A small generator inside a servo motor turns speed into a voltage, and this is the sheet for its wound core. The core is 10 mm long. A six-pole magnet ring of 26 mm diameter turns in it at up to 3000 rpm, with about 0.5 mm of air. Nine coils, each 60 degrees wide, use eighteen evenly spaced slots; a coil side is 320 turns of 0.15 mm wire. The voltage should be smooth, so the openings toward the magnet must disturb the field little. The core is pressed into a 50 mm aluminium seat over 5 mm of its length and glued into a 50.2 mm bore over the rest, its angle set by a keyway 3.1 mm wide with its floor 26.4 mm from the axis. Hardly any torque acts on it. The surroundings reach 110 °C, and 5,000 cores are needed a year.

Flux turns at 150 Hz here, so the core is built from thin silicon steel, M400-50A of 0.5 mm. Twenty sheets make 10 mm; at 100,000 a year they are stamped from strip that is already coated.

A 27 mm bore gives the 0.5 mm of air. The slot openings are only 1.2 mm wide, which is ample for 0.15 mm wire and keeps ripple in the voltage down. Teeth are 1.8 mm wide with parallel sides. They leave about 26 mm² in each slot for 5.7 mm² of copper with its enamel and lining. The yoke behind the slots is 4 mm.

With so little torque the sheets need no welds. They are bonded to each other, so the rim stays plain, at 50.09 mm for the press fit. One tab, 3 mm wide and 1.2 mm high, fits the keyway with 0.05 mm on each side and fixes the coils' angle.

The part in CadQuery (millimetres):

```python
"""Tacho lamination."""

import math
import cadquery as cq

KEY = dict(wide=3, high=1.2, radius=0.5)  # a tab on the sheet's rim
SLOTS = 18
SLOT_ANGLE = 360 / SLOTS
SHEET_T = 0.5
SHRINK_FIT = 0.09
TACHO = dict(outside=50, bore=27, opening=1.2, lip=14.2, bottom=21, tooth=1.8)


def key(core):
    """A lamination's tab on +x."""
    return (
        cq.Workplane("XY")
        .box(4, KEY["wide"], SHEET_T, centered=(True, True, False))
        .edges("|Z")
        .fillet(KEY["radius"])
        .translate((core["outside"] / 2 + KEY["high"] - 2, 0, 0))
    )


def slot_corners(core):
    """A round-bottomed slot between parallel teeth, lying on +x: one side's two ends, and the bottom's centre and radius."""
    half_angle = math.radians(SLOT_ANGLE / 2)
    sin, cos = math.sin(half_angle), math.cos(half_angle)
    centre = (core["bottom"] + core["tooth"] / 2) / (1 + sin)
    radius, lip = core["bottom"] - centre, core["lip"]
    return (lip, (lip * sin - core["tooth"] / 2) / cos), (centre - radius * sin, radius * cos), centre, radius


def slot(core):
    """A slot with a flat front, two straight sides and a round back, and its opening to the bore."""
    near, far, centre, radius = slot_corners(core)
    opening = (
        cq.Workplane("XY")
        .center(core["bore"] / 2, 0)
        .rect(4, core["opening"])
        .extrude(SHEET_T)
    )
    return (
        cq.Workplane("XY")
        .moveTo(*near)
        .lineTo(*far)
        .threePointArc((centre + radius, 0), (far[0], -far[1]))
        .lineTo(near[0], -near[1])
        .close()
        .extrude(SHEET_T)
        .union(opening)
    )


core = TACHO

sheet = (
    cq.Workplane("XY")
    .circle((core["outside"] + SHRINK_FIT) / 2)
    .circle(core["bore"] / 2)
    .extrude(SHEET_T)
)

cutter = slot(core)
for i in range(SLOTS):
    sheet = sheet.cut(cutter.rotate((0, 0, 0), (0, 0, 1), i * SLOT_ANGLE))

result = sheet.union(key(core))
```
